- Job: four posts hold the upper deck of a wheeled reception robot above its base plate. The robot's body stands on that deck.
- Datum: top face of the base plate. The deck's underside is 134 mm above it.
- The posts stand on a 160 mm square. On each post's axis there is a 9 mm hole through the base plate (4 mm thick) and through the deck with the frame's foot on it (9 mm together).
- Load on one post: 55 N of weight, plus 230 N up or down when somebody pushes the robot slantwise at chest height, plus 13 N sideways. The axle's springs push the deck up with at most 80 N a post.
- Room: stay within 15 mm of the axis; a sprung axle moves on one side, and the battery's tray or a circuit board lies on the other.
- Dry, indoors. 1,200 a year.

The load is small: 285 N on the 204 mm² left round a threaded end is about 1.4 MPa. The seat decides the diameter. An 18 mm bar leaves a ring 4 mm wide round each 9 mm hole, and it stays inside the 15 mm limit.

Aluminium 6061-T6 bar is bought at 18 mm, so the lathe only faces the ends to 134 mm, chamfers them 0.5 mm and taps them. The length is what keeps the deck level, and facing gives it.

Both ends have an M8 thread 18 mm deep. An M8 × 20 screw through the base plate, or an M8 × 25 through the deck and foot, enters 16 mm, so neither reaches the end of its thread. With both ends alike, a post can't be fitted the wrong way up.

The part in CadQuery (millimetres):

```python
"""Deck post."""

import math
import cadquery as cq

CHASSIS_Z = 28
CHASSIS_T = 4
FLOOR_Z = CHASSIS_Z + CHASSIS_T
DECK_Z = 166
POST_D = 18
PITCH = {3: 0.5, 4: 0.7, 5: 0.8, 6: 1, 8: 1.25}


def tan(degrees):
    return math.tan(math.radians(degrees))


def turned(outline):
    """A body of revolution about z from its (diameter, z) corners."""
    return (
        cq.Workplane("XZ")
        .polyline([(d / 2, z) for d, z in outline])
        .close()
        .revolve(360, (0, 0), (0, 1))
    )


def tapped(d, depth):
    """A blind thread under z = 0, with its core hole three pitches deeper."""
    core, drilled = round(d - PITCH[d] + 0.01, 1), depth + 3 * PITCH[d]
    return turned([(0, 0), (d, 0), (d, -depth), (core, -depth), (core, -drilled), (0, -drilled - core / 2 / tan(59))])


POST_H, POST_THREAD = DECK_Z - FLOOR_Z, (8, 18)
thread = tapped(*POST_THREAD)

post = (
    cq.Workplane("XY")
    .circle(POST_D / 2)
    .extrude(POST_H)
    .faces("<Z or >Z")
    .edges()
    .chamfer(0.5)
    .cut(thread.mirror("XY"))
    .cut(thread.translate((0, 0, POST_H)))
)

result = post
```
